Job: take the torque of a toy's spur train and pass it to a 2 mm steel rod, with which it turns at 26 rpm. In normal running the load is light. If a child holds the toy still, it rises to about 50 N mm.

Positions run along the rod from the front face of the loose gear behind:
- The rod is knurled from 0.6 to 5.6 mm.
- The driving pinion has 10 teeth, module 0.5, 20°, profile shift +0.25. Its axis is 13.5 mm away and its teeth end at 3.0 mm. The ratio is 4.4.
- A bearing rib starts at 3.2 mm, 10.9 mm from the rod's axis.
- The housing's front wall is at 6.1 mm.

There is no lubrication. The gear is fitted at the factory. We need 50,000 a year.

A ratio of 4.4 on 10 teeth gives 44 teeth, 22 mm across the pitch circle. The worst load is 50 / 11 = 4.5 N on one tooth. At 2 mm width that is about 18 MPa, comfortable for acetal, which also runs dry. The wheel takes the pinion's opposite shift, -0.25, to keep the centre distance.

The harder question is the rod. The same 50 N mm is 50 N at its 1 mm radius, so I want the whole knurl buried. A 5 mm hub makes the gear 5.75 mm long, and the 1.96 mm bore is pressed over the knurl. The hub ends just short of the front wall.

No rib stands close behind the wheel, so the back stays flat and the teeth keep their full 2 mm, well clear of the rib in front. The gate's stub is sunk in a well 0.6 mm deep in the back, away from the loose gear's face.

The model, in build123d:

```python
"""Output gear. Z runs forward from its back, which stands 0.2 mm in front of the loose gear's face."""

import math
from build123d import *

SNUG = 0.04
SLIP = 0.15
DRAFT = 1
BUD_WALL = 1.4
BUD_FRONT = -20.5
MODULE, BACKLASH, SHIFT = 0.5, 0.1, 0.25
WHEEL_TEETH = 44
ROD_D = 2
GEAR_FIRST = -36.8
GEAR_STEP = 3
WHEEL_T = 2
WHEEL_WEB = 1.5
GATE_SINK, WHEEL_WELL_D, WHEEL_WELL_AT = 0.6, 2, 4.4  # a well in each wheel's back keeps the stub of its gate off the running faces


def sin(degrees):
    return math.sin(math.radians(degrees))


def cos(degrees):
    return math.cos(math.radians(degrees))


def tan(degrees):
    return math.tan(math.radians(degrees))


def polar(r, degrees):
    return r * cos(degrees), r * sin(degrees)


def lathe(profile, on=Plane.XY):
    """A solid of revolution about the plane's normal, from (radius, height) points; a list among them is a smooth curve."""
    runs = [[(r, 0, z) for r, z in (p if isinstance(p, list) else [p])] for p in profile]
    edges = []
    for run, after in zip(runs, runs[1:] + runs[:1]):
        edges += [Edge.make_spline(run)] if len(run) > 1 else []
        edges.append(Edge.make_line(run[-1], after[0]))
    return on * Solid.revolve(Face(Wire(edges)), 360, Axis.Z)


def turn(profile, on=Plane.XY, mode=Mode.ADD):
    add(lathe(profile, on), mode=mode)


def peg(d, z0, z1, on=Plane.XY, lead=0.0, draft=0, mode=Mode.ADD):
    """A round pin or hole from z0 to z1, with draft and a lead-in toward z1."""
    r, way = d / 2 - abs(z1 - z0) * tan(draft), math.copysign(lead, z1 - z0)
    turn([(0, z0), (d / 2, z0), *([(r, z1 - way)] if lead else []), (r - lead, z1), (0, z1)], on, mode)


def at(x, y, on=Plane.XY):
    return Plane(on.from_local_coords((x, y, 0)), on.x_dir, on.z_dir)


def flank(teeth, shift, addendum, dedendum, thinning):
    """One involute flank from root to tip, as (radius, degrees from the tooth's middle), for module 1."""
    pitch, base = teeth / 2, teeth / 2 * cos(20)
    involute = lambda r: math.tan(a := math.acos(base / r)) - a
    half = (math.pi / 2 + 2 * shift * tan(20) - thinning) / teeth + involute(pitch)
    root, tip = pitch + shift - dedendum, pitch + shift + addendum
    low = max(base, root)
    return [(root, math.degrees(half))] * (root < base - 0.05) + [(r, math.degrees(half - involute(r))) for r in (low, (low + tip) / 2, tip)]


def toothed(teeth, side, phase):
    """The outline of a wheel from one flank; phase 0 puts a tooth on X, 0.5 a gap."""
    edges, step = [], 360 / teeth
    for k in range(teeth):
        middle = (k + phase) * step
        up, down = ([polar(r, middle + way * a) for r, a in side] for way in (-1, 1))
        edges += [Edge.make_line(*up[:2])] if len(side) > 3 else []
        edges += [Edge.make_three_point_arc(*up[-3:]), Edge.make_line(up[-1], down[-1]), Edge.make_three_point_arc(*down[:-4:-1])]
        edges += [Edge.make_line(down[1], down[0])] if len(side) > 3 else []
        edges.append(Edge.make_line(down[0], polar(side[0][0], middle + step - side[0][1])))
    return Face(Wire(edges))


def spur(teeth, z, shift=0.0, phase=0.0, addendum=1.1, dedendum=1.35, thinning=BACKLASH / 2):
    return Pos(0, 0, z) * toothed(teeth, [(r * MODULE, a) for r, a in flank(teeth, shift, addendum, dedendum, thinning / MODULE)], phase)


def gate_well():
    peg(WHEEL_WELL_D, 0, GATE_SINK, at(WHEEL_WELL_AT, 0), draft=DRAFT, mode=Mode.SUBTRACT)


length = BUD_FRONT - BUD_WALL - SLIP - GEAR_FIRST - 3 * GEAR_STEP
with BuildPart() as gear:
    extrude(spur(WHEEL_TEETH, 0, -SHIFT), WHEEL_T)
    peg(MODULE * WHEEL_TEETH - 4.5, WHEEL_T, WHEEL_WEB, mode=Mode.SUBTRACT)
    gate_well()
    peg(5, 1, length, draft=DRAFT)
    peg(ROD_D - SNUG, 0, length, mode=Mode.SUBTRACT)

result = gear.part
```
